Each of three planets in a wheel gear's first stage turns on one of these. Measure from the carrier's face.

Behind the face is a reamed Ø16 hole through 12 mm of steel; nothing may stand out at its back. Ahead of it come a thrust washer (20 × 35 × 1 mm), a planet 18 mm wide, and a second such washer, with 0.1 mm of play at each side of the planet. The planet's drawn-cup needle bearing, HK2016, has no inner ring and runs straight on this part at a nominal Ø20. The part must also keep planet and washers from coming off.

The planet pulls sideways with up to 2.3 kN, in both directions, and turns at about 560 rpm in grease. Nothing supports the far end. 600 a year.

Needles running straight on it demand a hard, ground surface, while the root needs a tough core. Case-hardened 16MnCr5 gives both. It is turned from bar in one piece, with its head, then hardened and ground.

The running length is Ø19.98 and 20.2 mm long: 18 for the planet, 2 for the washers, 0.2 for play. A Ø32 head, 4 mm thick, holds the outer washer, so no clip is needed.

The seat is 11.5 mm long and stays inside the 12 mm plate. At Ø16.04 it is 0.04 mm oversize, and this press fit alone holds the overhung pin. The step up to the running diameter stops it at the right depth. Load at the planet's middle, 10.1 mm out, bends the seat with 2.3 kN × 10.1 mm = 23 N·m, or about 60 MPa. Pressing may take up to 14 kN, an estimate to be tried on the first set.

The model, in FreeCAD:

```python
"""First pin."""

import math
import FreeCAD as App
import Part
from FreeCAD import Vector

LEAD_IN = 0.5
RUN = 0.02
NEEDLE1 = (20, 26, 16)
WASHER1 = (20, 35, 1)
END_PLAY = 0.1
PLANET1_W = 18
PIN1_SEAT = 16
PIN1_PRESS = 0.04
PIN1_SPAN = PLANET1_W + 2 * (WASHER1[2] + END_PLAY)
PIN1_OUT = (-11.5, (PIN1_SEAT + PIN1_PRESS, 0), (NEEDLE1[0] - RUN, PIN1_SPAN), (32, PIN1_SPAN + 4))


def corners(steps, edge=LEAD_IN):
    """The (diameter, z) corners of a stepped shaft, with every outside edge chamfered."""
    z, rows = steps[0], steps[1:]
    points = []
    for k, (d, end) in enumerate(rows):
        before, after = [edge if not 0 <= n < len(rows) else min(edge, max((d - rows[n][0]) / 2, 0)) for n in (k - 1, k + 1)]
        for point in ((d - 2 * before, z), (d, z + before), (d, end - after), (d - 2 * after, end)):
            if not points or math.dist(point, points[-1]) > 1e-6:
                points.append(point)
        z = end
    return points


def section(points):
    """A half section through (diameter, z) corners, to be revolved about Z."""
    vectors = [Vector(d / 2, 0, z) for d, z in points]
    return Part.Face(Part.makePolygon(vectors + vectors[:1]))


def half_section(outside):
    """The half section of a turned piece between its outside steps and its axis."""
    return section(corners(outside) + [(0, outside[-1][1]), (0, outside[0])])


pin = half_section(PIN1_OUT).revolve(Vector(0, 0, 0), Vector(0, 0, 1), 360)

result = pin
Part.show(result)
```
